100,000 of these are needed each year: a toy weapon that springs 15 mm out along a robot's forearm and must never come off. Distances run down from the elbow and forward from the forearm's axis. It slides in a track 11.6 mm wide, whose floor is 12.5 forward; the track is closed at 9.9 down and open toward the hand. Its floor is 1.5 thick; its sides are 1.5 high at 25 down and run out at 34. The floor has a slot 2.6 wide, from 19.7 to 39.6 down. Beneath it moves a sprung carrier with a socket for a tongue 2.3 x 4.6, between 20.0 and 24.6 down, with its floor at 7.7 forward and its mouth at 10.85; the top 0.8 of the socket is widened to take surplus cement. The spring pushes with about 2 N. Children will pull at the part with up to 50 N, poke with it and drop it.

What keeps the weapon on the arm is its tongue, so that comes first. A fin of 2.26 x 4.56 mm reaches through the slot to the carrier's socket floor and is cemented there. After 15 mm it meets the slot's end. A 50 N pull along the track then shears it at only 50 / 10.3 = 4.9 MPa. Even if it stood free up to the roof of the hollow, 4.6 above the middle of the slotted floor, where it is 2.47 x 4.77, it would bend at no more than 50 x 4.6 / 9.4 = 24 MPa, against some 40 for ABS, so it holds.

With the blade out, 50 N across it at 57 down levers on the heel at 25.3 and loads the fin, at 37.3, with 50 x 31.7 / 12 = 132 N. If the pull lifts the tip off the arm, that is 13 MPa in the fin and 132 / 32 = 4.1 MPa in the cement round the fin below the widened mouth, which a well-filled socket bears. If it goes sideways, a fin that stood free up to the roof would fail: 132 x 4.6 / 4.85 = 125 MPa, three times what ABS takes. So two ribs 1.3 thick on each side, at the fin's ends, tie it to the side walls right down to the sole. The heel is 11 wide, like the body, and has 0.3 free on each side, so that the track's sides catch it before the slot twists the fin; a heel 9.2 wide would have 1.2 free, and the slot would come first. The fin then bends only over the 0.85 below the sole: 132 x 0.85 / 4.4 = 26 MPa.

The body is 11 mm wide in the 11.6 track and rides 0.1 above the floor, so it slides freely. It is 34.5 long and starts at 10.3 down, just clear of the track's closed end. The tip is 4.6 wide with rounded corners, so it does not stab.

A raised spine gives it the look of a blade. The underside is hollowed to side walls of about 1.3 mm, which saves weight behind a weak spring and avoids sink marks along most of the sides. Over the fin, which meets the 2.1 mm roof 2.5 thick, a shallow sink will show on the spine; the fin needs that thickness. The ribs beside it are as thick as the side walls, and will mark these too where they meet them.

It is moulded in blue ABS. The tool parts at the sole, and the gate sits on the heel, which stays inside the track.

The model, in FreeCAD:

```python
"""Blade, drawn lying: the origin is on the forearm's axis at the elbow, -Y runs down the arm and +Z forward."""

import math
import FreeCAD as App
import Part
from FreeCAD import Vector

rib = 1.3
play = 0.1
slim = 0.7
track_depth = 12.5
blade_top = -10.3
blade = [(2.3, -44.8, 0.6), (5.5, -36.5, 3), (5.5, blade_top)]
blade_spine, spine_h = [(1.7, -43.4), (3.7, -36.2), (3.8, -30.6), (5.1, -25.6), (5.1, -17.9), (4.3, -17.5), (4.3, blade_top - 0.5)], 1
blade_crown = [(-46, 15), (-31.4, 17.2), (-30.6, 17.9), (-25.6, 18.7), (-17.8, 18.1), (-17.1, 17), (-9.8, 16.3)]  # along, depth
fin_t = 2.3
fin_z = (-24.6, -20)
fin_foot = 7.7
fin_rib_z = (-24.8, -21.1)  # where the ribs at the fin's two ends begin


def both(half):
    """The whole outline from its half on +X."""
    return half + [(-p[0], *p[1:]) for p in reversed(half) if p[0]]


def oblong(x0, x1, y0, y1):
    return [(x0, y0), (x1, y0), (x1, y1), (x0, y1)]


def corners(points):
    """Each corner with its radius and the ways into and out of it."""
    spots = [Vector(p[0], p[1], 0) for p in points]
    for k, p in enumerate(spots):
        yield p, (*points[k], 0)[2], (p - spots[k - 1]).normalize(), (spots[(k + 1) % len(spots)] - p).normalize()


def grown(points, by):
    """The outline moved outward."""
    hand_of = math.copysign(1, sum(a[0] * b[1] - b[0] * a[1] for a, b in zip(points, points[1:] + points[:1])))
    out = []
    for p, r, u, v in corners(points):
        q = p + Vector(u.y + v.y, -u.x - v.x, 0) * (hand_of * by / (1 + u.dot(v)))
        out.append((q.x, q.y, r and max(r + by * hand_of * math.copysign(1, u.cross(v).z), 0.2)))
    return out


def contour(points, z=0):
    """The outline as a closed wire of lines and corner arcs."""
    stops = []
    for p, r, u, v in corners(points):
        p, turn = p + Vector(0, 0, z), u.getAngle(v) / 2
        if r:
            reach = r * math.tan(turn)
            inward = (v - u).normalize()
            stops.append([p - u * reach, p + inward * (r * (1 / math.cos(turn) - 1)), p + v * reach])
        else:
            stops.append([p])
    edges = []
    for here, then in zip(stops, stops[1:] + stops[:1]):
        if len(here) > 1:
            edges.append(Part.Arc(*here).toShape())
        edges.append(Part.LineSegment(here[-1], then[0]).toShape())
    return Part.Wire(edges)


def prism(points, z0, z1, draft):
    """The outline at z0, drawn to z1 and narrowing by the draft (widening, if that is negative)."""
    top = grown(points, -abs(z1 - z0) * math.tan(math.radians(draft)))
    return Part.makeLoft([contour(points, z0), contour(top, z1)], True, True)


def across(points, half):
    """A side profile of (y, depth) points, drawn right across X."""
    profile = Part.makePolygon([Vector(-half, y, z) for y, z in points + points[:1]])
    return Part.Face(profile).extrude(Vector(2 * half, 0, 0))


def under_crown(by):
    return across([(z, depth - by) for z, depth in blade_crown] + [(blade_crown[-1][0], 10), (blade_crown[0][0], 10)], 10)


piece = prism(both(blade), track_depth + play, 20, 4).common(under_crown(spine_h))
piece = piece.fuse(prism(both(blade_spine), track_depth + 0.5, 20, 8).common(under_crown(0)))
piece = piece.cut(prism(grown(both(blade), -rib), track_depth + play, 20, 4).common(under_crown(spine_h + 1.1)))
middle = blade[-1][0] - rib / 2  # of the side walls, which the ribs tie the fin to
for y in fin_rib_z:
    piece = piece.fuse(prism(oblong(-middle, middle, y, y + rib), track_depth + play, 20, -slim).common(under_crown(spine_h + 0.5)))
piece = piece.fuse(prism(grown(oblong(-fin_t / 2, fin_t / 2, *fin_z), -0.02), fin_foot, 17, -slim))

result = piece.removeSplitter()
Part.show(result)
```
